A mixer's motor has two carbon brushes that wear and must be changed from outside, and this part closes each holder and backs the brush's spring. It screws into an M10 × 1 thread whose face lies 34.6 mm from the motor's axis, with the spring's end plate 6 mm inside that face, and reaches out through a 15 mm opening in an earthed metal housing whose surface is 40.3 mm from the axis. The spring is live at 115 V and the holder gets hot; a household screwdriver must undo it, and with two to a mixer 120,000 a year are needed.

What touches the spring is live and what the finger touches must not be, so the whole cap is an insulator. Phenolic also keeps its shape in the motor's heat, where a softer plastic might creep under the spring.

The threaded shank is 6 mm long, so that its flat end meets the spring's plate when the head seats. A 1.6 mm relief under the head lets it seat fully.

The head is 14 mm across, 0.5 mm a side inside the opening, and 9.4 mm high. It therefore stands 3.7 mm proud of the housing, with a domed top. The slot is 1.2 mm wide and 2 mm deep, right across the head.

It is compression moulded with the slot in place. The thread is cut on the lathe afterwards, which keeps the mould a plain two-part one.

CAD program (CadQuery, mm):

```python
"""Brush cap. z = 0 is the head's underside, which seats on the holder's face 34.6 mm from the motor's axis; z points outward."""

import cadquery as cq

BRUSH_CAP_D = 14
BRUSH_THREAD = 6

BRUSH_CAP_H = 9.4
BRUSH_CAP = [(4.3, -BRUSH_THREAD), (5, 0.7 - BRUSH_THREAD), (5, -1.6), (4.3, -1.6), (4.3, 0)]

r = BRUSH_CAP_D / 2
shoulder = (r - 0.15, BRUSH_CAP_H - 2.2)
crown = (3, BRUSH_CAP_H)

outline = (
    cq.Sketch()
    .polygon(
        [
            (0, -BRUSH_THREAD),
            *BRUSH_CAP,
            (r, 0),
            shoulder,
            crown,
            (0, BRUSH_CAP_H),
            (0, -BRUSH_THREAD),
        ]
    )
    .vertices(cq.selectors.NearestToPointSelector((*shoulder, 0)))
    .fillet(1.5)
    .reset()
    .vertices(cq.selectors.NearestToPointSelector((*crown, 0)))
    .fillet(8)
    .reset()
)

slot = cq.Workplane("XY", origin=(0, 0, BRUSH_CAP_H - 2)).box(
    1.2, 2 * BRUSH_CAP_D, 2, centered=(True, True, False)
)

cap = (
    cq.Workplane("XZ")
    .placeSketch(outline)
    .revolve(360, (0, 0, 0), (0, 1, 0))
    .cut(slot)
)

result = cap
```
